A robot's forearm tube is bonded into a cast socket. We want a mechanical connection as well: it sets the tube's angle during assembly and holds the wrist if the bond fails. Twist is then 46 N m from the held load, or 140 N m for an instant if the tool jams.

With z = 0 on the socket's floor: the socket is Ø69. The floor has six M5 threads on Ø36, 12 deep, the first at 30°, a 5.1 mm dowel hole at 0°, and a Ø22 cable hole. The tube's end face sits at z = 4. The tube is Ø68.8 outside and Ø62 inside for 24 mm, then Ø60. Its eight radial M4 × 10 countersunk screws lie at z = 15, the first at 22.5°, and a 4 mm slot at 0° takes a key pin at z = 10.5. Cable lugs 8 mm wide must pass. Screws can only be driven from above, down the tube. We build 200 a year.

It is a cup that stands in the tube's end, turned from 6061 bar and then drilled.

The rim, Ø68.8 and 4 mm thick, lies between the tube and the socket's floor. Its lower edge has a 2 mm chamfer. Above it a Ø61.96 spigot runs 22 mm into the tube. The bore is Ø50, which leaves a 6 mm wall for the M4 threads and still clears the M5 heads by 2.7 mm.

The 8 mm floor takes the six M5 × 20 screws, which reach 12 mm into the casting. They must be class 12.9, for which 8 kN each is modest; friction then holds 6 × 8000 × 0.15 × 0.018 = 130 N m, nearly three times the held load's twist. A dowel pressed into the floor fixes the angle to the casting and backs the screws up in a jam, and the key pin fixes it to the tube. An 18 mm hole lets the lugs through one by one.

The tube is still drawn with its M4 heads 0.1 mm under its face; its designer is asked to sink them 0.4 mm, which must be done before it is made. A sink of 0.1 mm would do in a flat face, but the tube is round: a head's edge, 4.48 mm from the screw's axis, then stands √(34.3² + 4.48²) = 34.59 mm from the tube's axis, and fouls the socket's wall at 34.5 mm. Sunk 0.4 mm, the edge stands at 34.29 mm and goes in. The plug's M4 threads run right through its wall, so they take the same screws that much deeper.

CAD program (build123d, mm):

```python
"""Forearm plug."""

from dataclasses import dataclass
from functools import cache
from math import cos, radians, sin, tan
from build123d import *

PLAY = 0.04
LEAD_IN = 0.5
PITCH = {2: 0.4, 2.5: 0.45, 3: 0.5, 4: 0.7, 5: 0.8, 6: 1, 8: 1.25, 10: 1.5}
TAP_DRILL = {2: 1.6, 2.5: 2.05, 3: 2.5, 4: 3.3, 5: 4.2, 6: 5, 8: 6.8, 10: 8.5}
CLEAR = {2: 2.4, 2.5: 2.9, 3: 3.4, 4: 4.5, 5: 5.5, 6: 6.6, 8: 9, 10: 11}  # ISO 273
COUNTERBORE = {3: 6, 4: 8, 5: 9.5, 6: 11}
DRILL_POINT = 140
FORE_KEY = (4, 8, 3, 6.5)
FORE_TUBE = 69
FORE_BORE = 60
COUPLING_RIM, COUPLING_SPIGOT, COUPLING_BORE, COUPLING_FLOOR, COUPLING_HOLE = 4, 22, 50, 8, 18
FORE_SCREWS = 8
FORE_SCREW = (4, 10)
FORE_BOND = 0.2
PLUG_CIRCLE, PLUG_SCREWS, PLUG_SCREW, PLUG_DOWEL = 36, 6, (5, 20), (5, 16)  # the plug in the tube's lower end
FORE_TURNED = FORE_TUBE - FORE_BOND


def polar(r, angle, z=0):
    return Vector(r * cos(radians(angle)), r * sin(radians(angle)), z)


def section(*corners):
    """Half the section of a turned piece, through corners (r, z). A third number chamfers the corner, or rounds it if negative."""
    with BuildSketch(Plane.XZ) as half:
        Polygon(*[c[:2] for c in corners], align=None)
        for r, z, size in [c for c in corners if len(c) > 2]:
            corner = half.vertices().sort_by_distance((r, z, 0))[0]
            chamfer(corner, size) if size > 0 else fillet(corner, -size)
    return half.sketch


def on_circle(circle, count, z, start=0, down=False):
    """Places on a bolt circle, looking up or down."""
    return [Pos(polar(circle / 2, start + 360 * k / count, z)) * Rot(180 * down, 0, 0) for k in range(count)]


def round_about(d, count, z, start=0):
    """Places round a cylinder, looking outward."""
    return [Rot(0, 0, start + 360 * k / count) * Pos(d / 2, 0, z) * Rot(0, 90, 0) for k in range(count)]


@dataclass
class Holes:
    """A pattern of like holes. Each place is a mouth, with z pointing out of the metal."""
    places: list
    d: float
    depth: float
    through: bool = False
    thread: float = 0
    thread_depth: float = 0
    pitch: float = 0
    counterbore: float = 0
    sink: float = 0
    countersink: float = 0
    reamed: bool = False


def tapped(m, places, grip=None, through=None, **more):
    """Threads for a screw that reaches grip deep, or right through a wall."""
    if through:
        return Holes(places, TAP_DRILL[m], through, True, m, through, PITCH[m], **more)
    depth = round(grip + 1.6 * PITCH[m], 1)
    return Holes(places, TAP_DRILL[m], round(depth + 2 * PITCH[m], 1), False, m, depth, PITCH[m], **more)


def clearance(m, places, through, sink=0):
    return Holes(places, CLEAR[m], through, True, counterbore=COUNTERBORE[m] if sink else 0, sink=sink)


def reamed(d, places, depth, through=False):
    return Holes(places, d, depth, through, reamed=True)


def drill(patterns):
    """Cuts hole patterns into the part that is being built."""
    tools = []
    for h in patterns:
        r = h.d / 2
        wall = [(h.thread / 2 or r, 0)]
        if h.counterbore:
            wall = [(h.counterbore / 2, 0), (h.counterbore / 2, -h.sink), (h.thread / 2 or r, -h.sink)]
        if h.countersink:
            wall = [(h.countersink / 2, 0), (h.thread / 2 or r, (h.thread / 2 or r) - h.countersink / 2)]
        if h.thread and h.thread_depth < h.depth:
            wall += [(h.thread / 2, -h.thread_depth), (r, -h.thread_depth)]
        point = 0 if h.through else r / tan(radians(DRILL_POINT / 2))
        wall[0] = (wall[0][0] + 0.2 * bool(h.countersink), 0.2)
        tool = Solid.revolve(section((0, 0.2), *wall, (wall[-1][0], -h.depth), (0, -h.depth - point)).face(), 360, Axis.Z)
        tools += [at * tool for at in h.places]
    add(tools, clean=False, mode=Mode.SUBTRACT)


def key_place(key, d, seam):
    """The mouth of a key pin's hole in a spigot of diameter d. seam: z = 0 where the spigot begins, which runs toward -z."""
    return seam * round_about(d, 1, -key[3])[0]


def key_hole(key, d, seam, through=None):
    return reamed(key[0], [key_place(key, d, seam)], through or key[1] - key[2] + 1.5, bool(through))


def downward(z):
    """A frame at height z that looks down."""
    return Pos(0, 0, z) * Rot(180, 0, 0)


def plug_places(z):
    return on_circle(PLUG_CIRCLE, PLUG_SCREWS, z, 180 / PLUG_SCREWS)


def fore_places(d, z):
    return round_about(d, FORE_SCREWS, z, 180 / FORE_SCREWS)


def plug_section():
    """z = 0 is the face that bears on the floor of the cast socket."""
    spigot, end, rim = (FORE_BORE + 2 - PLAY) / 2, COUPLING_RIM + COUPLING_SPIGOT, FORE_TURNED / 2
    return section((COUPLING_HOLE / 2, 0, LEAD_IN), (rim, 0, 2), (rim, COUPLING_RIM), (spigot, COUPLING_RIM), (spigot, end, LEAD_IN), (COUPLING_BORE / 2, end, LEAD_IN),
                   (COUPLING_BORE / 2, COUPLING_FLOOR), (COUPLING_HOLE / 2, COUPLING_FLOOR, 1))


def plug_holes():
    flip = Rot(180, 0, 0)
    return dict(under=[clearance(PLUG_SCREW[0], [at * flip for at in plug_places(0)], COUPLING_FLOOR), reamed(PLUG_DOWEL[0], on_circle(PLUG_CIRCLE, 1, 0, down=True), COUPLING_FLOOR, through=True)],
                side=[tapped(FORE_SCREW[0], fore_places(FORE_BORE + 2, COUPLING_RIM + COUPLING_SPIGOT / 2), through=6.5), key_hole(FORE_KEY, FORE_BORE + 2, downward(COUPLING_RIM), 6.5)])


@cache
def make_forearm_plug():
    """Screwed into the tube's lower end and down to the socket's floor: it clocks the wrist, and holds it if the bond should fail."""
    with BuildPart() as plug:
        revolve(plug_section(), Axis.Z)
        drill(h for group in plug_holes().values() for h in group)
    return plug.part


result = make_forearm_plug()
```
